One thin wall, 0.3 mm thick, separates two module ports in a shielded cage, and both modules must be grounded against it close to the mouth. The wall's front edge stands 0.75 behind the cage's front face, the ports are 8.9 high, and each module enters from the front with up to 0.375 of room between its side and the wall. The contacts must not snag a module going in or out, must recover after being pressed flat, and work from -40 to 85 °C; one set per cage makes 100,000 a year.

A single U round the wall's front edge serves both ports, so there is one piece to place and weld instead of two. It is phosphor bronze foil, 0.05 thick, stamped and folded in a progressive die and then nickel plated.

Three fingers lie along each face, 2.3 wide, and the whole is 7.6 high, inside the port's 8.9. Each finger bows out to 0.47 from the wall, so it still overlaps a module that lies 0.375 away by about 0.1. At a bow radius of 6.3 the strain when pressed flat is 0.025 / 6.3 = 0.4 %.

The fingers' rear ends are free, which lets the bows lengthen as they flatten. The U's rounded front leads the module past the wall's edge. Just behind it, an uncut band on either side takes the spot welds.

The model, in OpenSCAD:

```openscad
// Divider spring.

$fn = 96;

DIVIDER_T = 0.3;  // thickness of the wall between the ports
FRONT_Y = 0.75;
CORNER = 0.15;  // punched corners
FOIL = 0.05;
HEM_R = 0.1;
BOW_Y = [2, 6.9];  // gentle enough to spring back when pressed flat
BOW_H = 0.63;
BOW_R = 6.3;
SIDE_FINGERS = [3, 2.65];
FINGER_SLIT = 0.35;
SLIT_Y = 1.6;
ARC_STEPS = 24;  // facets of each bend

function arc(centre, r, from, to) = [
    for (i = [0:ARC_STEPS])
        let (a = from + (to - from) * i / ARC_STEPS)
        centre + r * [cos(a), sin(a)]
];

function reversed(points) = [for (i = [len(points) - 1:-1:0]) points[i]];

// Bowed fingers on both sides of a wall whose middle is z = 0, joined round its front edge.
module finger_strip(fingers, pitch, wall) {
    face = (wall + FOIL) / 2;
    nose = FRONT_Y - HEM_R - FOIL / 2;
    width = fingers * pitch - FINGER_SLIT;
    hem_r = HEM_R + FOIL / 2;  // of the foil's middle line
    bow_r = BOW_R + FOIL / 2;
    mid_y = (BOW_Y[0] + BOW_Y[1]) / 2;
    slope = atan2(BOW_H, mid_y - BOW_Y[0]);
    foot_y = BOW_Y[0] - bow_r * tan(slope / 2);  // centre of the bow's first bend
    foot_z = face + bow_r;
    crest_z = face + BOW_H - bow_r / cos(slope);  // centre of the bow's crest

    // The upper fingers' middle line, moved outward by d, as [y, z] from z = 0 to the foil's end.
    function line(d) = concat(
        [[nose - d, 0]],
        arc([nose + hem_r, face - hem_r], hem_r + d, 180, 90),
        arc([foot_y, foot_z], bow_r - d, -90, slope - 90),
        arc([mid_y, crest_z], bow_r + d, 90 + slope, 90 - slope),
        [[BOW_Y[1] + d * sin(slope), face + d * cos(slope)]]  // square to the foil's end
    );

    module slits() {
        for (i = [0:fingers - 2])
            translate([(i - (fingers - 2) / 2) * pitch, SLIT_Y + BOW_Y[1] / 2, 0])
                linear_extrude(4 * BOW_H, center = true)
                    offset(r = CORNER) offset(delta = -CORNER)
                        square([FINGER_SLIT, BOW_Y[1]], center = true);
    }

    difference() {
        rotate([90, 0, 90])
            linear_extrude(width, center = true)
                for (side = [0, 1])
                    mirror([0, side])
                        polygon(concat(line(FOIL / 2), reversed(line(-FOIL / 2))));
        slits();
    }
}

finger_strip(SIDE_FINGERS[0], SIDE_FINGERS[1], DIVIDER_T);
```
